This is the only button on a household robot, pressed by a finger anywhere on its face to start and stop. It works a small switch on the circuit board below.

Heights are from the surrounding top face, which the button should meet flush. The opening is an oval of 38.2 × 20.2 mm in a plate 3 mm thick. Below it is an oval well of 40.6 × 22.6 with its floor at −5.9. A 4.2 mm hole in the middle of that floor leads to the switch, whose plunger stands at −14.4, moves 0.3 and needs 2.6 N. A return spring stands on the floor round the hole: stainless steel, 7 mm outside, 0.4 wire, 3 active coils, 8 long when free, and 4 to 5 long when fitted.

The button mustn't fall out, rattle or rest on the switch. Expect dust and damp fingers. Yearly need: 60,000.

A flush button that can't fall out needs a shoulder behind the plate. The cap is 37.8 × 19.8 mm at its base, and a 40 × 22 flange under it catches the opening's edge by 0.9 mm all round. The spring holds it there with about 0.9 N, so it doesn't rattle.

It is moulded in ABS and parted under the flange. The cap is hollow with a 1.5 mm roof, which leaves the spring 4.4 mm of height. A 4 mm stem runs down through the spring and the floor's hole, and tapers slightly for the mould.

The stem ends 0.5 mm above the plunger, so the switch carries no load at rest. The full stroke is that 0.5 plus the switch's 0.3. The flange is 1.1 mm thick and has 1.8 mm to the floor, so under a press in the middle the switch closes first, at about 1.1 + 2.6 = 3.7 N. Pressed at one end, the cap tilts about the other, and the stem moves half as far as the pressed end. It can move 1.8 / 2 = 0.9 mm before the flange lands, and needs 0.8, so the switch closes first there too: 15 mm from the middle, with the far end held at 20, it takes about 3.7 × 20 / 35 = 2.1 N. A flange of 1.5 mm would land when the stem had moved only 0.7, and the same press would then take about 3.7 × 20 / 5 = 15 N. The 0.1 mm of stem travel to spare is small, and is this button's weak spot.

The model, in CadQuery:

```python
"""Button. Z points up from the ground under the robot, so the surrounding top face lies at Z = 80; the button's middle is at Y = 88.5, and its long way runs along Y."""

import cadquery as cq

CASE_WALL = 1.5
DRAFT = 0.6  # degrees
TOP = 80
LID_UNDER = 77
BUTTON_Y = 88.5
BUTTON_L = 38
BUTTON_W = 20
BUTTON_FLANGE = 75.9  # so thin that a press at an end closes the switch before the flange lands
STEM_END = 66.1


def level(z):
    return cq.Workplane("XY", origin=(0, BUTTON_Y, z))


def shape(z, more):
    return level(z).slot2D(BUTTON_L + 2 * more, BUTTON_W + 2 * more, 90)


def make_button():
    button = shape(LID_UNDER, -0.12).extrude(TOP - LID_UNDER, taper=1)
    button = button.faces(">Z").edges().fillet(0.5)
    flange = shape(BUTTON_FLANGE, 1).extrude(LID_UNDER - BUTTON_FLANGE)
    hollow = shape(BUTTON_FLANGE, -1.6).extrude(TOP - CASE_WALL - BUTTON_FLANGE)
    stem = level(TOP - 1).circle(2).extrude(STEM_END - (TOP - 1), taper=DRAFT)
    return button.union(flange).cut(hollow).union(stem)


result = make_button()
```
